Rental machines get knocked about, and this cover protects the encoder at the back of their servo motors. Fitters take it off from behind to change the encoder. Heights run back from the rim face of the shield that it closes.

- Shield: a 66 mm square lip with 7 mm corners, 1.5 mm high, round a 62 mm square opening.
- M3 threads, 7.5 mm deep from the lip's top, at 28.5 mm from the shaft axis: above, below, left and right.
- Gasket: 2 mm rubber on the lip, to be squeezed to 1.6 mm and no further.
- Inside: the shaft end and its 14 mm hub turn at 8000 rpm and reach 8.5 mm; the encoder's 36 mm body reaches 3.5 mm.
- Earth: the motor's 230 V leads run in the shield's room. The shield is earthed, and a metal cover must be earthed through it.
- Outside: within 80 mm square and 25 mm high. Screw heads must not stand out.
- 5,000 a year, used indoors in dust.

Knocks call for metal, and no fit here is finer than a few tenths of a millimetre. The cover is therefore die-cast in A380 to its final size, screw holes included, then tumbled and painted, with the four screw seats masked. Bare metal under the screw heads earths the cover to the shield, which paint and rubber would otherwise keep apart.

It is 69 mm square and 16 mm high. A 2.5 mm roof leaves 5 mm over the turning shaft end. The rebate is 3.1 mm deep: 1.5 for the lip and 1.6 for the gasket. The rim thus meets the shield when the rubber is squeezed by 20%, however hard the screws are turned. The rebate clears the lip by 0.3 mm all round.

Four pillars inside the walls carry the screws. Their heads sit 11.2 mm up in pockets 4.8 mm deep, below the surface. The holes widen from that seat both ways, so cores from the two die halves meet there. Outer walls have 1° of draft and the room inside has 3°, so the casting leaves the die without side cores.

CAD program (build123d, mm):

```python
"""Encoder cover."""

import math
from build123d import *

CLEAR_M3 = 3.4
COVER_SCREW_R, COVER_SCREW_SEAT = 28.5, 11.2
OUTER_DRAFT, INNER_DRAFT = 1, 2
LEAD_IN = 0.5
LIP, LIP_H, LIP_R = 66, 1.5, 7  # locates the cover
ROOM = 62
COVER, COVER_L, COVER_R, COVER_EDGE = 69, 16, 8.5, 1.5
COVER_WALL, COVER_PLAY, COVER_PILLAR_R, COVER_SINK = 2.5, 0.3, 4.8, 6.2
GASKET_GAP = 1.6


def polar(radius, angle):
    return radius * math.cos(math.radians(angle)), radius * math.sin(math.radians(angle))


def slope(angle):
    return math.tan(math.radians(angle))


COVER_SCREWS = [polar(COVER_SCREW_R, 90 * k) for k in range(4)]
LOW = (Align.CENTER, Align.CENTER, Align.MIN)
HIGH = (Align.CENTER, Align.CENTER, Align.MAX)

seat, roof = LIP_H + GASKET_GAP, COVER_L - COVER_WALL
with BuildPart() as cover:
    with BuildSketch():
        RectangleRounded(COVER, COVER, COVER_R)
    extrude(amount=COVER_L, taper=OUTER_DRAFT)
    fillet(cover.edges().group_by(Axis.Z)[-1], COVER_EDGE)
    with BuildSketch():  # rebate for the shield's lip and the gasket
        RectangleRounded(LIP + 2 * COVER_PLAY, LIP + 2 * COVER_PLAY, LIP_R + COVER_PLAY)
    extrude(amount=seat, taper=INNER_DRAFT, mode=Mode.SUBTRACT)
    fillet(cover.edges().filter_by_position(Axis.Z, seat - 0.01, seat + 0.01), LEAD_IN)
    with BuildSketch(Plane.XY.offset(seat)) as room:
        RectangleRounded(ROOM, ROOM, COVER_R - (COVER - ROOM) / 2)
        with Locations(*[Location(at, 90 * k) * Pos(COVER_PILLAR_R, 0) for k, at in enumerate(COVER_SCREWS)]):
            SlotCenterToCenter(2 * COVER_PILLAR_R, 2 * COVER_PILLAR_R, mode=Mode.SUBTRACT)
        fillet([v for v in room.vertices() if max(abs(v.X), abs(v.Y)) > ROOM / 2 - 0.01 and min(abs(v.X), abs(v.Y)) < 2 * COVER_PILLAR_R], 2)
    extrude(amount=roof - seat, taper=INNER_DRAFT + 1, mode=Mode.SUBTRACT)
    fillet([e for e in cover.edges() if abs(e.center().Z - roof) < 0.01], 1)
    with Locations(*[(x, y, COVER_SCREW_SEAT) for x, y in COVER_SCREWS]):  # cored screw holes
        hole, sink, lean = COVER_SCREW_SEAT - seat, COVER_L - COVER_SCREW_SEAT, slope(INNER_DRAFT + 1)
        Cone(CLEAR_M3 / 2 + hole * lean, CLEAR_M3 / 2, hole, align=HIGH, mode=Mode.SUBTRACT)
        Cone(COVER_SINK / 2, COVER_SINK / 2 + sink * lean, sink, align=LOW, mode=Mode.SUBTRACT)

result = cover.part
```
